Behind each coin slot of a game cabinet, a quarter (24.26 x 1.75 mm, 5.67 g) must be stopped and dropped into the acceptor below. Design the piece that does this; there are two in each cabinet, 4,000 a year.

Datum: the door's back face at half its height, on the channel's centreline; x right, y up, depth inward.

The coin arrives upright at x 8, its slot centred at y 65. To the right stands a flat steel bracket wall, its face at x 17, reaching up to y 89 and, at that height, 54 deep; the chute is carried by it. The acceptor's mouth is at y 45, from 7 to 38 deep and from x 2 to 16.5. The acceptor must slide out backward underneath. On the left a moving stem and its guide need everything up to x 1.7. A lamp socket hangs on the chute's left face by an M3 screw at y 85, 24 deep.

The bracket already forms the right wall, so the chute needs only a left wall and a back. Both come from one strip of 1.2 mm steel, laser cut and bent twice, with a 15 mm tab that lies against the bracket for spot welds.

The left wall's inner face is at x 3.2, which leaves 13.8 mm to the bracket. A 24.26 mm coin can't fall flat in that width, so it reaches the mouth on edge. The wall's outer face, at x 2, clears the stem and its guide.

The back wall stands 38 mm deep, in line with the rear of the acceptor's mouth: the coin hits it and drops in. The front edge starts 1 mm behind the door.

The chute runs from y 89 down to 45.5. The last half millimetre lets the acceptor slide out. A 3.4 mm hole in the left wall takes the lamp's screw.

The part in FreeCAD (millimetres):

```python
"""Inlet chute."""

import FreeCAD as App
import Part
from FreeCAD import Vector

M3_CLEAR = 3.4
SHEET = 1.2
SLOT_X = 8
ACCEPTOR_T = 18
ACCEPTOR_TOP = 45
WALL_X = SLOT_X + ACCEPTOR_T / 2
CHUTE_X, CHUTE_TOP, CHUTE_DEEP, LAMP_SCREW = 2, 89, 38, (85, -24)

t = SHEET


def point(x, z):
    return Vector(x, CHUTE_TOP, z)


def line(start, end):
    return Part.LineSegment(start, end).toShape()


def bend(start, end, centre):
    outward = (start + end) * 0.5 - centre
    middle = centre + outward * ((start - centre).Length / outward.Length)
    return Part.Arc(start, middle, end).toShape()


upper_bend = point(CHUTE_X + 2 * t, -CHUTE_DEEP + t)
lower_bend = point(WALL_X - 2 * t, -CHUTE_DEEP - 2 * t)
p = [
    point(CHUTE_X + t, -1),
    point(CHUTE_X + t, -CHUTE_DEEP + t),
    point(CHUTE_X + 2 * t, -CHUTE_DEEP),
    point(WALL_X - 2 * t, -CHUTE_DEEP),
    point(WALL_X, -CHUTE_DEEP - 2 * t),
    point(WALL_X, -CHUTE_DEEP - 15),
    point(WALL_X - t, -CHUTE_DEEP - 15),
    point(WALL_X - t, -CHUTE_DEEP - 2 * t),
    point(WALL_X - 2 * t, -CHUTE_DEEP - t),
    point(CHUTE_X + 2 * t, -CHUTE_DEEP - t),
    point(CHUTE_X, -CHUTE_DEEP + t),
    point(CHUTE_X, -1),
]
profile = Part.Wire([
    line(p[0], p[1]),
    bend(p[1], p[2], upper_bend),
    line(p[2], p[3]),
    bend(p[3], p[4], lower_bend),
    line(p[4], p[5]),
    line(p[5], p[6]),
    line(p[6], p[7]),
    bend(p[7], p[8], lower_bend),
    line(p[8], p[9]),
    bend(p[9], p[10], upper_bend),
    line(p[10], p[11]),
    line(p[11], p[0]),
])
chute = Part.Face(profile).extrude(Vector(0, -(CHUTE_TOP - ACCEPTOR_TOP - 0.5), 0))
lamp_hole = Part.makeCylinder(
    M3_CLEAR / 2, t, Vector(CHUTE_X, *LAMP_SCREW), Vector(1, 0, 0)
)

result = chute.cut(lamp_hole)
Part.show(result)
```
